A camera head on an underwater vehicle tilts by worm gear, and must stay where it is when the power is off. Design the worm. We build 30 a year.

Zero is the wheel's middle plane; positive is up along the worm's axis.

- Wheel: bronze, throated, module 0.8, 50 teeth, for a right-hand worm of 10 mm pitch diameter at 25 mm centres. Ratio 50:1.
- Upper bearing 626 (6 mm bore), from +16 to +22. It takes upward thrust.
- Lower bearing 6800 (10 mm bore), for downward thrust, from −37 to −32.
- The gearmotor's shaft comes from below: 6 mm with two flats 4 mm apart, tip at −38.5 mm. It must slide in freely.
- The worm is screwed into the wheel from below through a 20 mm bore.

A clutch limits the head to 9 N m. Motor torque is 0.25 N m. The gear runs greased in a dry case.

Holding without power means a small lead angle. At 50:1 the thread has a single start with a 2.51 mm lead, which on 10 mm gives 4.6°. Friction should hold that, and a test must confirm it.

Bronze wants a hard, smooth partner, so I turn the worm from C45, induction-harden the thread and polish its flanks. The journals are ground after hardening, true to the thread.

At 9 N m the wheel's teeth push 9,000 / 20 = 450 N along the worm. A shoulder at each end passes that to the upper or the lower bearing, whichever way the head is loaded. With the side force, the 8 mm core bends at about 70 MPa.

The thread is 18 mm long, well past the mesh at both ends. Above it the shaft drops to 6 mm; below, it widens over a cone to a 12.6 mm collar that seats the lower bearing. All of it passes the 20 mm bore. A 4.1 mm slot in the lower end takes the motor's flats and forgives small misalignment.

The part in CadQuery (millimetres):

```python
"""Worm. Single start, right-handed, its thread hardened and polished, its journals ground. At a lead angle of 4.6 degrees it should lock itself, which a test must confirm."""

import math
import cadquery as cq

PRESS = 0.01
BEARINGS = {"6000": (10, 26, 8), "6902": (15, 28, 7), "6802": (15, 24, 5), "6800": (10, 19, 5), "626": (6, 19, 6)}  # ISO 15
MODULE = 0.8
WORM_D = 10
WORM_L = 18
WORM_LEAD = math.pi * MODULE
CASE_DROP = 42
WORM_TOP = 16
MOUNT_IN = 10

MOUNT_TOP = MOUNT_IN - CASE_DROP
WORM_ROOT, WORM_TIP = WORM_D - 2.5 * MODULE, WORM_D + 2 * MODULE
WORM_END, TANG_W, TANG_L = MOUNT_TOP - 12, 4, 6
WORM_JOURNALS = (BEARINGS["6800"][0] + PRESS, WORM_END, MOUNT_TOP), (BEARINGS["626"][0], WORM_TOP, WORM_TOP + BEARINGS["626"][2] + 0.5)  # across, from, to


def worm_blank(stock=0):
    """The lathe leaves stock for grinding on both journals."""
    (seat, *_), (journal, _, top) = ((d + stock, start, end) for d, start, end in WORM_JOURNALS)
    neck, half = WORM_ROOT - 0.2, WORM_L / 2
    low, high = 0.5 + stock / 2, 0.4 + stock / 2  # chamfers
    corners = [(0, WORM_END), (seat - 2 * low, WORM_END), (seat, WORM_END + low), (seat, MOUNT_TOP), (12.6, MOUNT_TOP), (12.6, MOUNT_TOP + 2), (neck, MOUNT_TOP + 5),
               (neck, -half), (WORM_TIP, -half), (WORM_TIP, half), (neck, half), (neck, WORM_TOP), (journal, WORM_TOP),
               (journal, top - high), (journal - 2 * high, top), (0, top)]
    return cq.Workplane("YZ").polyline([(d / 2, z) for d, z in corners]).close().revolve(360, (0, 0, 0), (0, 1, 0))


flare, turns = 2.5 * MODULE * math.tan(math.radians(20)), math.ceil(WORM_L / 2 / WORM_LEAD) + 1
WORM_GAP = WORM_LEAD / 2 - flare  # the groove's width at its root

tip = WORM_ROOT + 5 * MODULE
one_turn = (
    cq.Workplane("XZ")
    .polyline([(WORM_ROOT / 2, -WORM_GAP / 2), (tip / 2, -WORM_GAP / 2 - flare), (tip / 2, WORM_GAP / 2 + flare), (WORM_ROOT / 2, WORM_GAP / 2)])
    .close()
    .sweep(cq.Wire.makeHelix(WORM_LEAD, WORM_LEAD, WORM_D / 2), isFrenet=True)
)

worm = worm_blank()
for k in range(-turns, turns):
    worm = worm.cut(one_turn.translate((0, 0, k * WORM_LEAD)))
worm = worm.cut(cq.Workplane("XY", origin=(0, 0, WORM_END)).box(12, TANG_W + 0.1, 2 * TANG_L))

result = worm
```
